A rover's cross frame has four upright walls in a row. One of these parts closes its front and another its rear, and each holds one end of the differential's pin. Origin: the pin's axis; x runs across the vehicle, y up, in mm.

- Walls' edges: M5 threads at x = ±59.5 and ±178, y = ±30; holes for 4 mm dowels at the same x, y = ±12. The dowels align the shafts' bearings.
- Pin: 10 mm spigot, 2.8 mm long, with an M6 screw and washer behind it.
- Room: 369.5 mm wide between the covers; a deck lies at y = 40.
- Load: 1.15 kN at the pin, up or down, carried to the outer walls; each inner wall adds 250 N. The pin's screw holds a further 600 N outward.
- Low mass is wanted. Covered but dusty body; 4 a year.

Apart from the thrust that the pin's screw holds, the forces act up and down in the part's own plane, so a thin, deep plate is right: 369 x 80 mm in 3.04 mm 6061-T6. That thickness also leaves the pin's spigot 0.24 mm short of the outer face, so its washer clamps on the plate.

Two windows of 84 x 46 mm take out about 60 g, a quarter of the mass. They leave 17 mm bars above and below, which are the weakest place. Half the pin's load plus 250 N is 827 N, or 413 N a bar. At 42 mm that gives 119 MPa, and about 135 MPa with the pull along the bar. The corners have a 14 mm radius to spread it.

The laser cuts outline and screw holes. The pin's seat and the eight dowel holes are finished on the mill in one set-up, because they set how the gears mesh.

The model, in CadQuery:

```python
"""Cross web."""

import math
import cadquery as cq

WEB_T = 3.04
LEAD_IN = 0.5
PIN_FIT = 0.02
DOWEL_D = 4
CLEAR = {3: 3.4, 4: 4.5, 5: 5.5, 6: 6.6}
BODY_HALF_W = 186
BULKHEAD_T = 15
CARRIER_AT, CARRIER_H, WEB_HALF, WEB_SCREW = 52, 80, 184.5, 30
SIDE_AT = BODY_HALF_W - BULKHEAD_T
WEB_SCREWS = [(way * at, up * WEB_SCREW) for way in (-1, 1) for at in (CARRIER_AT + BULKHEAD_T / 2, SIDE_AT + 7) for up in (-1, 1)]
WEB_DOWEL = 12
WEB_DOWELS = [(x, math.copysign(WEB_DOWEL, y)) for x, y in WEB_SCREWS]
WEB_WINDOW, WEB_WINDOW_AT = (84, 46), 119
SPIDER_SPIGOT_D = 10
POCKET_R = 7


def seat(at, d, depth):
    """A bore with its lead-in."""
    return at.cskHole(d, d + 2 * LEAD_IN, 90, depth)


windows = (
    cq.Workplane("XY")
    .pushPoints([(-WEB_WINDOW_AT, 0), (WEB_WINDOW_AT, 0)])
    .rect(*WEB_WINDOW)
    .extrude(WEB_T)
    .edges("|Z")
    .fillet(2 * POCKET_R)
)

web = (
    cq.Workplane("XY")
    .box(2 * WEB_HALF, CARRIER_H, WEB_T, centered=(True, True, False))
    .edges("|Z")
    .fillet(2)
    .cut(windows)
    .faces(">Z")
    .workplane(origin=(0, 0, 0))
    .pushPoints(WEB_SCREWS)
    .hole(CLEAR[5])
    .pushPoints(WEB_DOWELS)
    .hole(DOWEL_D + PIN_FIT)
)
web = seat(web.faces("<Z").workplane(origin=(0, 0, 0)), SPIDER_SPIGOT_D, WEB_T)

result = web
```
